- Shuts the gear pocket in the top of a gripper and sets how freely the pinion floats.
- Datum: the housing's top face, depths downward.
- Housing: 24.5 mm seat to a shoulder at 1.8, then M23 x 0.75 to 8.0.
- Pinion and its two shims: their stack ends at 7.0 and needs 0.1 to 0.3 of end float.
- Pinion pin: 6 mm, on the axis, pressed into the housing below. Its top is at 3.0, some pins a little higher. It may see 682 N sideways and wants support there.
- Jaw feet slide past underneath, up to 7.0. Fingers sweep over the top, so nothing may stand above the datum.
- Dealers open it with a hand tool; it lies bare to workshop air.
- 1,000 a year.

The end float must not depend on how hard the cover is tightened, so its head lands on the housing's shoulder. From there the body reaches 5.0 further down, to depth 6.8: 0.2 above the shims and the jaw feet.

- Stainless 303 suits an exposed lid. Head, shoulder, thread and pin socket are turned in one chucking, so the socket is true to the head that centres it.
- The head is 24.45 across and 1.5 thick, and lies 0.3 below the top face.
- The socket is 6.03 across and 4.6 deep. It backs up the pin's free end and leaves 0.8 above a pin of nominal length, so a long one does not lift the cover.
- Two broached 3 mm hexagon sockets, 14 apart and 2.5 deep, take a face pin spanner, and nothing stands proud.

CAD program (FreeCAD, mm):

```python
"""Pinion cover. A 3 mm face pin spanner tightens it by the two hexagon sockets; 5 N m, with threadlocker.

Z runs up from the cover's inner face, which lies 6.8 below the housing's top face.
AXLE_Z, COVER_TOP and COVER_Z are heights above the housing's base, whose top face is at 49.
"""

import FreeCAD as App
import Part
from FreeCAD import Vector
from math import cos, radians, sin, tan

EDGE = 0.3  # edge break and lead-in
DRILL_POINT = 140
JIG_POINT = 118
AXLE_D = 6
AXLE_L = 20
AXLE_Z = 26
COVER_SEAT_D, COVER_TOP, SPANNER_PITCH, SPANNER_HEX, SPANNER_MOUTH_D = 24.5, 48.7, 14, 3, 3.6
COVER_THREAD = 23
COVER_T, COVER_HEAD, COVER_PLAY, COVER_NECK_D, COVER_NECK = 6.5, 1.5, 0.05, 21.8, 1.3
SPANNER_D, SPANNER_DEPTH, SPANNER_DRILLED = 3.1, 2.5, 3.5
SOCKET_D, SOCKET_SPARE = AXLE_D + 0.03, 0.8  # the longest axle stays clear of the socket's floor
COVER_D = COVER_SEAT_D - COVER_PLAY
COVER_Z = COVER_TOP - COVER_T
COVER_SOCKET = AXLE_Z + AXLE_L + SOCKET_SPARE - COVER_Z


def point_length(d, point=DRILL_POINT):
    """How far a drill's tip runs ahead of its full diameter."""
    return d / 2 / tan(radians(point / 2))


def half_section(*points):
    """The face of a round piece from (radius, z) corners, to revolve about Z."""
    corners = [Vector(r, 0, z) for r, z in points]
    return Part.Face(Part.makePolygon(corners + corners[:1]))


def drilled(d, depth, point=DRILL_POINT):
    """The room of a drilled hole, down from z = 0."""
    section = half_section((0, 1), (d / 2, 1), (d / 2, -depth), (0, -depth - point_length(d, point)))
    return section.revolve(Vector(0, 0, 0), Vector(0, 0, 1), 360)


def circles(part, d):
    """The round edges of that diameter, lowest first."""
    edges = [e for e in part.Edges if isinstance(e.Curve, Part.Circle) and abs(2 * e.Curve.Radius - d) < 1e-4]
    return sorted(edges, key=lambda e: e.CenterOfMass.z)


def threaded_nose(d, neck_d, neck, length):
    """Corners of a thread from z = 0, with its lead-in and its relief before the shoulder."""
    lead = (d - neck_d) / 2
    return [(0, 0), (neck_d / 2, 0), (d / 2, lead), (d / 2, length - neck), (neck_d / 2, length - neck), (neck_d / 2, length)]


shoulder = COVER_T - COVER_HEAD
section = half_section(*threaded_nose(COVER_THREAD, COVER_NECK_D, COVER_NECK, shoulder),
                       (COVER_D / 2, shoulder), (COVER_D / 2, COVER_T), (0, COVER_T))
cover = section.revolve(Vector(0, 0, 0), Vector(0, 0, 1), 360)
cover = cover.cut(Part.makeCylinder(SOCKET_D / 2, COVER_SOCKET))
cover = cover.makeChamfer(EDGE, [circles(cover, COVER_D)[-1], circles(cover, SOCKET_D)[0]])

hex_r = SPANNER_HEX / 2 / cos(radians(30))
for x in (-SPANNER_PITCH / 2, SPANNER_PITCH / 2):
    corners = [Vector(x + hex_r * cos(radians(a)), hex_r * sin(radians(a)), COVER_T) for a in range(0, 360, 60)]
    hexagon = Part.Face(Part.makePolygon(corners + corners[:1]))
    cover = cover.cut(hexagon.extrude(Vector(0, 0, -SPANNER_DEPTH)))
    cover = cover.cut(drilled(SPANNER_D, SPANNER_DRILLED, JIG_POINT).translated(Vector(x, 0, COVER_T)))
    mouth = Part.makeCone(0, SPANNER_MOUTH_D / 2, SPANNER_MOUTH_D / 2, Vector(x, 0, COVER_T - SPANNER_MOUTH_D / 2))
    cover = cover.cut(mouth)

result = cover.removeSplitter()
Part.show(result)
```
